Please design the moving member that hangs a server on a ball slide. x runs back from its front end, y up from mid-height.

- 2.5 mm balls: y ±12.4, 3.6 mm behind the web's server-side face.
- Server studs, neck 4 and head 7 mm, rest at x 6, 170.5, 398, 484, 561. They share 196 N.
- M4 screws: x 154.5 (y 1.5), 228, 330.5, 389, 415.5, 453.
- 3 mm rivets: x 304.5, 356.5; x 672 at y ±5.
- 2 mm rivets: x 120.5, 130.5, 260.5; (99, −1.5), (125.5, −4.6), (318.5, −4.6), (342.5, −4.6), (432, −6.7). A spring catch on the first two holds the stud at x 170.5.
- 2 mm tool holes: x 64.5 (y 2.5), 74.5 (−1.5), 87, 110 (2.5).
- A finger slider has two posts, 6.6 × 2.8 mm, at x 39, y ±4.1. It moves 5 mm forward; its heads stand 0.5 mm proud on the server side.
- A tab has a 7.5 × 7.2 mm post at x 279.8 and moves 8.5 mm forward.
- Shut, the rail must stop on a block at y 6.6 to 9.4, near x 8.4.

Dry room; 120,000 a year.

The studs must go in and stay without tools, so each gets a keyhole: a 7.6 mm hole and a 4.3 mm slot that runs 9 mm forward from it. Pulling the server forward drives the studs into the closed ends. Pushing it back would drive them out again, so the spring catch holds the stud at x 170.5.

The rail is a shallow channel, 676 mm long and 23 mm high, of 1.21 mm DC01 in the C390 temper. Its turned-in flanges form the raceways. With this many holes, and forms as well, it is made in a progressive die and then zinc plated.

Fourteen dimples, 0.8 mm high, hold the server's wall off the slider's heads, which stand 0.5 mm proud. All rivets but the rear two are countersunk on that side for the same reason.

The slider's slots are 16.6 mm long, which ends its pull at 5 mm. The tab's window is 16 mm long, for 8.5 mm of travel. The shut stop is a 5 mm wide tongue lanced from the web and turned down, so it needs no extra piece. Its inside bend radius is 0.61 mm, half the sheet, the same as where the flanges turn down. At 0.1 mm, a twelfth of the sheet, this temper is apt to crack, and at the root that takes the blow. The tongue stands at y 7.3 to 8.5, so its whole thickness lies in the block's way, and it meets the block's sloping end at x 8.7.

The part in FreeCAD (millimetres):

```python
"""Inner rail.

Here x runs forward, and the front end lies at x = -16; z points to the server, and the web's face on that side is at z = 9.6.
"""

import FreeCAD as App
import Part
from FreeCAD import Vector
from math import copysign, cos, radians, sin, tan

T = 1.21
R = 0.61
RIVET_D = 3
SMALL_D = 2
SLIDE_H, SLIDE_W = 40.4, 9.6
BALL, RACE_A, BALL_Z, LIP = 2.5, 30, 6, 1.22
RACE_R = BALL / 2 + 0.02
INNER_Z = SLIDE_W - T
RACE_HALF = (RACE_R + T + R) * sin(radians(RACE_A))
RACE_RISE = (RACE_R + T + R) * cos(radians(RACE_A))
OUTER_BALL_Y = SLIDE_H / 2 - T - RACE_R
INNER_BALL_Y = OUTER_BALL_Y - 2 * RACE_RISE
RACE = [(-RACE_A, R), (2 * RACE_A, RACE_R), (-RACE_A, R)]
INNER = [INNER_BALL_Y - RACE_RISE, (-90, R), INNER_Z - R - RACE_HALF - BALL_Z, RACE[0], (45, RACE_R), LIP]
INNER_X = (-692, -16)
INNER_STROKE = 316
KEYHOLES, KEY_D, KEY_W, KEY_L = (-31, -195.5, -423, -509, -586), 7.6, 4.3, 9
SCREW_HOLES = [(-170.5, 1.5), *[(x, 0) for x in (-244, -346.5, -405, -431.5, -469)]]
TOOL_HOLES = [(-80.5, 2.5), (-90.5, -1.5), (-103, 0), (-126, 2.5)]
DIMPLES, DIMPLE_Y, DIMPLE_D, DIMPLE_H = (-39.5, -176, -459, -490, -521, -566, -597), 6, 3.2, 0.8
CATCH_RIVETS = [(-136.5, 0), (-146.5, 0)]
LOCK_X = -346.5
PAWL_SPAN = 26
PAWL_X = (LOCK_X + PAWL_SPAN, LOCK_X - PAWL_SPAN)
PAWL_L = 20
FACE_A = 24
BLOCK_Y = (6.6, 9.4)
BLOCK_L = 11
BLOCK_X = PAWL_X[1] + PAWL_L + INNER_STROKE + BLOCK_L / 2
SHUT_Y, SHUT_L, SHUT_H = 7.9, 5, 3.4  # tab that meets the stop block when the slide is shut
SHUT_X = BLOCK_X + BLOCK_L / 2 + (SHUT_Y + T / 2 - BLOCK_Y[0]) * tan(radians(FACE_A))
SLIDER_PULL, TAB_PULL = 5, 8.5
SLIDER_X, SLIDER_POST, SLOT_Y, SLOT_W = -55, 6.6, 4.1, 3.2
TAB_X, TAB_POST, WINDOW_W = -295.8, 7.5, 7.6
STRIP_GUIDES = [(x, -4.6) for x in (-141.5, LOCK_X + 12, LOCK_X - 12)]
ANCHORS, TAB_GUIDE = [(-115, -1.5), (-448, -6.7)], (-276.5, 0)
INNER_RIVETS = [*STRIP_GUIDES, *ANCHORS, TAB_GUIDE]
INNER_TAIL_RIVETS = [(-688, y) for y in (-5, 5)]


def band(x, start, heading, steps, t):
    """Section of a bent sheet along its middle line: a step is a length, or (angle, inside radius)."""
    def beside(point, angle, distance):
        a = radians(angle)
        return Vector(x, point.y - distance * sin(a), point.z + distance * cos(a))

    def draw(begin, middle, end):
        if middle is None:
            return Part.LineSegment(begin, end).toShape()
        return Part.Arc(begin, middle, end).toShape()

    at, sides = Vector(x, *start), (t / 2, -t / 2)
    left, right = paths = [[(None, beside(at, heading, side))] for side in sides]
    for step in steps:
        if isinstance(step, tuple):
            turn, radius = step[0], copysign(step[1] + t / 2, step[0])
            centre = beside(at, heading, radius)
            for path, side in zip(paths, sides):
                path.append([beside(centre, heading + turn * share, side - radius) for share in (0.5, 1)])
            heading += turn
            at = beside(centre, heading, -radius)
        else:
            at = beside(at, heading - 90, step)
            for path, side in zip(paths, sides):
                path.append((None, beside(at, heading, side)))

    # Out along the left side, back along the right
    edges = [draw(begin, middle, end) for (_, begin), (middle, end) in zip(left, left[1:])]
    edges.append(draw(left[-1][1], None, right[-1][1]))
    for (middle, begin), (_, end) in zip(right[:0:-1], right[-2::-1]):
        edges.append(draw(begin, middle, end))
    edges.append(draw(right[0][1], None, left[0][1]))
    return Part.Face(Part.Wire(edges))


def channel(steps, t, z, span):
    """A symmetric section along x; its middle lies on z."""
    half = band(span[0], (0, z + t / 2), 0, steps, t).extrude(Vector(span[1] - span[0], 0, 0))
    return half.fuse(half.mirror(Vector(0, 0, 0), Vector(0, 1, 0))).removeSplitter()


def sink_d(d):
    return 1.3 * d + 0.8


def countersinks(body, points, z, direction, d=RIVET_D):
    tools = []
    for x, y in points:
        at = Vector(x, y, z)
        bore = Part.makeCylinder((d + 0.1) / 2, 2 * T, at, direction)
        sink = Part.makeCone(sink_d(d) / 2, 0, sink_d(d) / 2, at, direction)
        tools.append(bore.fuse(sink))
    return body.cut(tools)


def holes(body, points, d):
    return body.cut([Part.makeCylinder(d / 2, T, Vector(x, y, INNER_Z)) for x, y in points])


def window(x, y, length, width):
    return Part.makeBox(length, width, T, Vector(x - length / 2, y - width / 2, INNER_Z))


def slot(x, y, length, width):
    r = width / 2
    a = length / 2 - r
    p1, p2 = Vector(x - a, y - r, INNER_Z), Vector(x + a, y - r, INNER_Z)
    p3, p4 = Vector(x + a, y + r, INNER_Z), Vector(x - a, y + r, INNER_Z)
    outline = Part.Wire([
        Part.LineSegment(p1, p2).toShape(),
        Part.Arc(p2, Vector(x + a + r, y, INNER_Z), p3).toShape(),
        Part.LineSegment(p3, p4).toShape(),
        Part.Arc(p4, Vector(x - a - r, y, INNER_Z), p1).toShape(),
    ])
    return Part.Face(outline).extrude(Vector(0, 0, T))


lanced = True

up, down = Vector(0, 0, 1), Vector(0, 0, -1)

rail = channel(INNER, T, INNER_Z, INNER_X)
rail = holes(rail, SCREW_HOLES, 4.3)
rail = holes(rail, TOOL_HOLES, 2)
rail = countersinks(rail, [(x, 0) for x in PAWL_X], SLIDE_W, down)
rail = countersinks(rail, CATCH_RIVETS + INNER_RIVETS, SLIDE_W, down, SMALL_D)
rail = countersinks(rail, INNER_TAIL_RIVETS, INNER_Z, up)

rail = holes(rail, [(x, 0) for x in KEYHOLES], KEY_D)
rail = rail.cut([slot(x + KEY_L / 2, 0, KEY_L + KEY_W, KEY_W) for x in KEYHOLES])
rail = rail.cut([window(SLIDER_X, y, SLIDER_POST + 2 * SLIDER_PULL, SLOT_W) for y in (SLOT_Y, -SLOT_Y)])
rail = rail.cut(window(TAB_X + TAB_PULL / 2, 0, TAB_POST + TAB_PULL, WINDOW_W))
rail = rail.cut(slot(TAB_X + TAB_PULL / 2 + (TAB_POST + TAB_PULL) / 2, 1.2 - WINDOW_W / 2, 4.6, 2.4))

# Dimples that bear on the chassis
dimples = [
    Part.makeCone(DIMPLE_D / 2 + DIMPLE_H, DIMPLE_D / 2, DIMPLE_H, Vector(x, y, SLIDE_W))
    for x in DIMPLES
    for y in (DIMPLE_Y, -DIMPLE_Y)
]
rail = rail.fuse(dimples).cut([dimple.translated(Vector(0, 0, -T)) for dimple in dimples])

if lanced:
    root = SHUT_Y + T / 2 + R  # a sharper bend may crack here
    opening = Part.makeBox(SHUT_L, root - (SHUT_Y - SHUT_H), T, Vector(SHUT_X, SHUT_Y - SHUT_H, INNER_Z))
    tab = band(SHUT_X, (root, INNER_Z + T / 2), 180, [(90, R), SHUT_H - T / 2 - R], T).extrude(Vector(SHUT_L, 0, 0))
    rail = rail.cut(opening).fuse(tab)

result = rail.removeSplitter()
Part.show(result)
```
